- The robot's lidar looks out through a slit; this part is the slit's ceiling. It hides the deck above and closes the gap to the outer shell.
- Datum: the robot's centre line; the front is −y.
- It lies against the flat underside of an aluminium deck with a radius of 224 mm, notched at its edge for tabs.
- The shell's round opening at this height has a radius of 230 mm.
- A housing behind the lidar ends 1 mm below the deck. Its top has a radius of 213 mm, with the edge rounded by 4.5 mm. Its front corners lie near (±55, −135), and its sides run outward and back from there at 30 degrees to the x axis.
- Posts and cables rise inside that housing, at least 16 mm from its front and sides and within a radius of 180 mm.
- The lidar's top is 3 mm below the deck.
- Indoors, no load.
- 1,500 a year.

Only 1 mm is free between deck and housing, so the ceiling is a 1 mm sheet. Black ABS, die-cut and stuck to the deck, is enough for a part without load, and it leaves 2 mm above the lidar.

The outer radius is 229.4 mm. That reaches past the deck, covers its notches, and stops 0.6 mm short of the shell's opening, so the shell can be fitted without catching the edge.

One large cut-out lets posts and cables through. It follows the housing's outline but is smaller: its sides and front lie 10 mm inside the housing's corner lines, and its rear arc has a radius of 202 mm against the housing's 213 mm. The sheet therefore overlaps the housing's top all round, and no light or view passes between them. The posts, at least 16 mm inside, still clear the cut edge by 6 mm.

The part in CadQuery (millimetres):

```python
"""Upper slit liner."""

import math
import cadquery as cq

SEAM = 0.6
BODY_FOOT_R = 230
NECK_R, NECK_NOSE, LIDAR_VIEW = 214, (55, -135), 240  # the wedge in the lidar's blind sector
SLIT_LINER_T = 1


def blind_sector(inset=0):
    """What lies behind the lidar's field of view."""
    x, y = NECK_NOSE
    side = [(x, y), (300, y + (300 - x) * math.tan(math.radians(LIDAR_VIEW / 2 - 90))), (300, 300)]
    sector = cq.Workplane("XY").polyline(side + [(-u, v) for u, v in reversed(side)]).close()
    if inset:
        sector = sector.offset2D(-inset, "intersection")
    return sector


opening = (
    cq.Workplane("XY")
    .circle(NECK_R - 12)
    .extrude(SLIT_LINER_T)
    .intersect(blind_sector(10).extrude(SLIT_LINER_T))
)

result = cq.Workplane("XY").circle(BODY_FOOT_R - SEAM).extrude(SLIT_LINER_T).cut(opening)
```
